Between the cutter chamber and the impeller of our waste pump we need a wall that both can work against. The impeller's rubber end rubs on its rear face; cut waste must pass through it.

Datum: the shaft's axis; angles run anticlockwise from 3 o'clock, seen from the cutter.

- It is clamped between two gaskets, 82 mm in diameter, open to 26.6 mm radius and, below, out to 37 mm radius from 15.8 mm left to 22 mm right of the axis.
- Studs: 5 mm, at 34.5 mm radius, 90°, 210° and 330°.
- Locating pegs: 4 mm, same radius, 186° and 350°.
- Shaft: 10 mm, turning at 2,800 rpm.
- Impeller: bore radius 25 mm, squeezed 0.3 mm endwise in all. Pressure 1.4 bar, in the cells open to the outlet.
- Waste arrives through 160 mm² of gaps, below, in a channel 31.6 mm wide out to 37 mm radius. A groove 9 mm wide at 31 mm radius, from 252°, takes it on.

Sewage, salt, grit. 20,000 a year.

Flat, thin and rubbed on: this is a blanking in stainless 316, pierced in the same die, then deburred and passivated.

Thickness is set by stiffness. Taking the round part of the gasket opening as a freely supported disc of 26.6 mm radius, 1.4 bar all over it bows a 1 mm plate by about 0.25 mm. That leaves only 0.05 mm of the impeller's 0.3 mm squeeze, but the true bow is smaller, as only the cells open to the outlet carry the full pressure. Below, where the gasket leaves the plate unheld, the teeth between the waste gaps end 0.1 mm from it and stop it there. At half the thickness the same sum gives eight times the bow, far more than the squeeze, and the ends would no longer seal.

The waste slot is 8.5 mm wide on 31 mm radius, from 252° to 288° between the centres of its round ends. It opens about 220 mm², more than the gaps before it, so it does not throttle. Its inner edge lies at 26.75 mm, outside the impeller's bore, so no vane is dragged across it.

The shaft hole is 11.6 mm, the stud holes are 5.5 mm and the peg holes 4.4 mm. The pegs' uneven spacing fixes which way the slot points.

The model, in CadQuery:

```python
"""Large wear plate."""

from math import cos, radians, sin
import cadquery as cq

HEAD_R = 41
PLATE_T = 1
STUD_HOLE_D = 5.5
STUD_CIRCLE_R = 34.5
STUD_ANGLES = (90, 210, 330)
PEG_D = 4
PEG_PLAY = 0.2
PEG_ANGLES = (186, 350)
FEED_R = 31
FEED_W = 8.5
SLOT_ANGLES = (252, 288)
SHAFT_D = 10


def polar(r, angle):
    return r * cos(radians(angle)), r * sin(radians(angle))


STUDS = [polar(STUD_CIRCLE_R, a) for a in STUD_ANGLES]
PEGS = [polar(STUD_CIRCLE_R, a) for a in PEG_ANGLES]


def arc_slot(radius, start, end, width):
    inner, outer = radius - width / 2, radius + width / 2
    middle = (start + end) / 2
    return (
        cq.Workplane("XY")
        .moveTo(*polar(outer, start))
        .threePointArc(polar(outer, middle), polar(outer, end))
        .tangentArcPoint(polar(inner, end), relative=False)
        .threePointArc(polar(inner, middle), polar(inner, start))
        .tangentArcPoint(polar(outer, start), relative=False)
        .close()
    )


disc = (
    cq.Workplane("XY")
    .circle(HEAD_R)
    .circle(SHAFT_D / 2 + 0.8)
    .pushPoints(STUDS)
    .circle(STUD_HOLE_D / 2)
    .pushPoints(PEGS)
    .circle(PEG_D / 2 + PEG_PLAY)
    .extrude(PLATE_T)
    .cut(arc_slot(FEED_R, *SLOT_ANGLES, FEED_W).extrude(PLATE_T))
)

result = disc
```
